- Joins a pressed handwheel to the shaft that it turns, on the hand gear of a valve.
- Distances run from the shaft's outer end toward the gearbox.
- Shaft: 13.96 mm, with a 4 mm cross hole 20 mm in.
- Wheel: 204 mm across, of 2.28 mm mild steel sheet. Its back face lies 12 mm in and is flat to 60 mm across, with a 24.2 mm hole in the middle. Rim and spokes all lie outward of that face.
- Wheel and hub are joined first, then go on the shaft together.
- Somebody may heave at the rim with 200 N, either way: 200 × 0.102 = 20.4 Nm.
- It works beside water and process pipes.
- 2,000 a year.

The hub must carry 20.4 Nm from thin sheet into a 14 mm shaft. I turn it from S235 bar, which welds well to the wheel.

- **Pilot:** 24 mm across, it passes through the wheel and stands 9.7 mm out in front. That leaves room for a fillet weld all round: 20,400 / 12 = 1.7 kN on 75 mm of seam.
- **Flange:** 38 mm across and 4 mm thick, it lies on the wheel's back and holds it square for welding.
- **Boss:** 30 mm across, behind the flange. The 4 mm cross hole goes through here, its near edge 6 mm behind the wheel, so a punch passes the rim. Each end of the pin takes 20,400 / 14 = 1.5 kN at the shaft's surface.
- **Bore:** 14 mm, and 24 mm long from end to end, so the wheel can't rock much. It has only 0.04 mm of play on the shaft, and the weld can draw it in by as much, so I turn it to 13.8 mm first and have it reamed to 14 mm after welding.

Black paint keeps off rust. The bore is plugged while it goes on, as the coat would fill the play, and the bare steel there is greased before the hub goes on the shaft.

The model, in build123d:

```python
"""Handwheel hub.
Its origin lies on the shaft's axis in the wheel's back face, 12 mm in from the shaft's outer end; z points to the gearbox.
The cross hole and that face lie 126 and 134 mm out from the valve's spindle."""

from collections import namedtuple
from build123d import *

Holes = namedtuple("Holes", "spots way d depth pitch run_out", defaults=[0, 2.5])  # like holes; with a pitch they are tapped, and drilled run_out pitches deeper
LEFT = (-1, 0, 0)
STANDING = (Align.CENTER, Align.CENTER, Align.MIN)
CUT = Mode.SUBTRACT
SHAFT_D = 14
WHEEL_PIN_AT = 126
CROSS_PIN = 4
HANDWHEEL_X = -134
HUB_SIZES = (30, 12, 38, 4, 24, 12)  # boss, flange and pilot: diameter and length of each


def outline(points):
    """A face through corners (u, v) or (u, v, radius)."""
    with BuildSketch() as face:
        Polygon(*[p[:2] for p in points], align=None)
        for u, v, radius in (p for p in points if len(p) == 3):
            fillet(face.vertices().sort_by_distance((u, v, 0))[0], radius)
    return face.sketch


def turn(points, axis=Axis.Z, mode=Mode.ADD):
    """Revolves corners (radius, height) about z or y."""
    revolve((Plane.XZ if axis == Axis.Z else Plane.XY) * outline(points), axis, mode=mode)


def drill(*sets):
    for spots, way, d, depth, pitch, run_out in sets:
        with Locations(*[Plane(p, z_dir=way).location for p in spots]):
            Cylinder(d / 2, depth, align=STANDING, mode=CUT)
            if pitch:
                Cylinder((d - pitch) / 2, depth + run_out * pitch, align=STANDING, mode=CUT)


def hub_profile():
    boss, boss_l, flange, flange_l, pilot, pilot_l = HUB_SIZES
    return [(boss / 2 - 1, boss_l), (boss / 2, boss_l - 1), (boss / 2, flange_l), (flange / 2, flange_l), (flange / 2, 0), (pilot / 2, 0), (pilot / 2, 1 - pilot_l), (pilot / 2 - 1, -pilot_l)]


HUB_PIN_HOLE = Holes([(HUB_SIZES[0] / 2, 0, -HANDWHEEL_X - WHEEL_PIN_AT)], LEFT, CROSS_PIN, HUB_SIZES[0])

with BuildPart() as hub:
    turn([(SHAFT_D / 2, HUB_SIZES[1]), *hub_profile(), (SHAFT_D / 2, -HUB_SIZES[5])])  # the bore as reamed after welding; no paint in it
    drill(HUB_PIN_HOLE)

result = hub.part
```
